Please design the flange on a blower's outlet. It joins the sheet-steel casing to a fabric connector that keeps vibration from the cabinet.

Datum: the centre of the outlet, on the casing's upper edge. The outlet is 116 x 70 inside; its walls are 1.5 mm sheet across the ends and 2 mm along the sides. The connector comes down from above with a steel flange of 162 x 94 x 2, also open 116 x 70. Four M5 x 10 bolts go in from above, at 71 either side of the centre lengthwise and 20 either side across. The fitter reaches them inside the cabinet, through its return opening, and can't hold nuts underneath.

The air has about 700 Pa, which lifts the connector with only 116 mm x 70 mm x 700 Pa = 6 N. It is at 5 to 40 °C and still has to pass the fine filter. 600 flanges a year.

With 6 N to hold, strength doesn't set the thickness. The thread does: the bolts go in from above and nobody can hold a nut, so the flange itself is tapped M5. At 5 mm thick it gives each bolt one diameter of thread. The bolts are 10 long and pass 2 mm of connector flange, so they fill the thread and stand out 3 below.

The outline of 162 x 94 and the opening of 116 x 70 match the connector, so no edge stands in the air. The bolt holes are 13 outside the opening and 10 from the ends. That keeps them clear of the casing's end walls, which are welded to the underside.

S235 plate is cheap, welds to the casing and is laser cut flat; the four holes are then drilled and tapped. The flange is zinc plated with the casing after welding, with the threads masked so that the bolts still turn in. The fine filter comes later, so stainless isn't needed.

CAD program (OpenSCAD, mm):

```openscad
// Outlet flange.

$fn = 96;

SCROLL_W = 70;
OUTLET_L = 116;
OUTLET_THREAD = 5;
OUTLET_FLANGE = [OUTLET_L + 46, SCROLL_W + 24, OUTLET_THREAD];
OUTLET_SCREWS = [for (s = [-1, 1], y = [-20, 20]) [s * (OUTLET_L / 2 + 13), y]];

module rounded_rectangle(width, height, corner) {
    offset(r = corner)
        square([width - 2 * corner, height - 2 * corner], center = true);
}

// A rectangular outline, with a window in its middle and holes of diameter d.
module plate(width, height, corner, window, holes, d) {
    difference() {
        rounded_rectangle(width, height, corner);
        rounded_rectangle(window[0], window[1], window[2]);
        for (p = holes)
            translate(p)
                circle(d = d);
    }
}

linear_extrude(OUTLET_FLANGE[2])
    plate(OUTLET_FLANGE[0], OUTLET_FLANGE[1], 4, [OUTLET_L, SCROLL_W, 2], OUTLET_SCREWS, OUTLET_THREAD);
```
